The grip of a pocket magnifier slides out of this part, which stands on one lens frame. 200 a year.

Datum: Z along the handle from the frame's outside, X towards a second frame that swings past.

- The lens frame is a ring of 20 mm radius, occupying X = -1.5 to +2.0. The second frame passes at X = +2.2.
- A 2.9 mm stem slides inside. Its inner end moves from Z = 0.5 to 20.5, and at least 10 mm must stay guided.
- An O-ring of 0.7 mm cord, 2 mm from that end in a groove 1.85 mm across, brakes the stem. It wants 15 to 20% squeeze and free air behind it.
- A round-ended key, 5.02 x 1.22 mm, is held in the -X side, centred at Z = 27.
- A 50 N pull on the stem comes through the key to the frame.
- The joint to the frame is permanent, and the outside is polished.

The second frame sets the outside. At 4 mm the tube ends level with its own frame at X = +2, which leaves 0.2 mm to the one that passes.

The bore is reamed to 3 mm. That leaves the cord 0.575 mm of room, a squeeze of 18%. At 31.5 mm long, the tube still guides 11 mm of the drawn stem.

The foot is coped to the 20 mm radius and silver-soldered, so I use drawn stainless 304, which keeps most of its temper. The back wall runs on for 0.7 mm as a lip behind the frame. Under 50 N the coped foot alone, about 4.6 mm², sees 11 MPa.

The key's slot is 5 x 1.2 mm, 0.02 mm under the key for a press fit, with the round ends a cutter leaves. The frame closes the foot, so a 0.8 mm vent at Z = 1.2 lets the air out behind the O-ring. The mouth is rounded outside and countersunk inside, to lead the O-ring in.

The model, in CadQuery:

```python
"""Handle tube. Its foot is coped to the rim, and its back wall, on -X, runs on as a lip behind the rim."""

import cadquery as cq

RIM_D = 40
RIM_W = 3.5
LIP_L = 0.7
TUBE_D, TUBE_BORE, TUBE_L, MOUTH_R = 4, 3, 31.5, 0.2
KEY_L = 5
KEY_W = 1.2
KEY_BACK = 4.5
VENT_D, VENT_AT = 0.8, 1.2  # lets the air out from behind the O-ring
RIM_R = RIM_D / 2
KEY_AT = TUBE_L - KEY_BACK

tube = (
    cq.Workplane("XY", origin=(0, 0, -LIP_L))
    .circle(TUBE_D / 2)
    .extrude(LIP_L + TUBE_L)
    .faces(">Z")
    .edges()
    .fillet(MOUTH_R)
    .faces(">Z")
    .workplane()
    .cskHole(TUBE_BORE, TUBE_BORE + 2 * MOUTH_R, 60)
)

rim = (
    cq.Workplane("YZ", origin=(TUBE_D / 2, 0, -RIM_R))
    .circle(RIM_R)
    .extrude(-RIM_W)
)

openings = (
    cq.Workplane("YZ")
    .pushPoints([(0, KEY_AT)])
    .slot2D(KEY_L, KEY_W, 90)
    .pushPoints([(0, VENT_AT)])
    .circle(VENT_D / 2)
    .extrude(-TUBE_D)
)

result = tube.cut(rim).cut(openings)
```
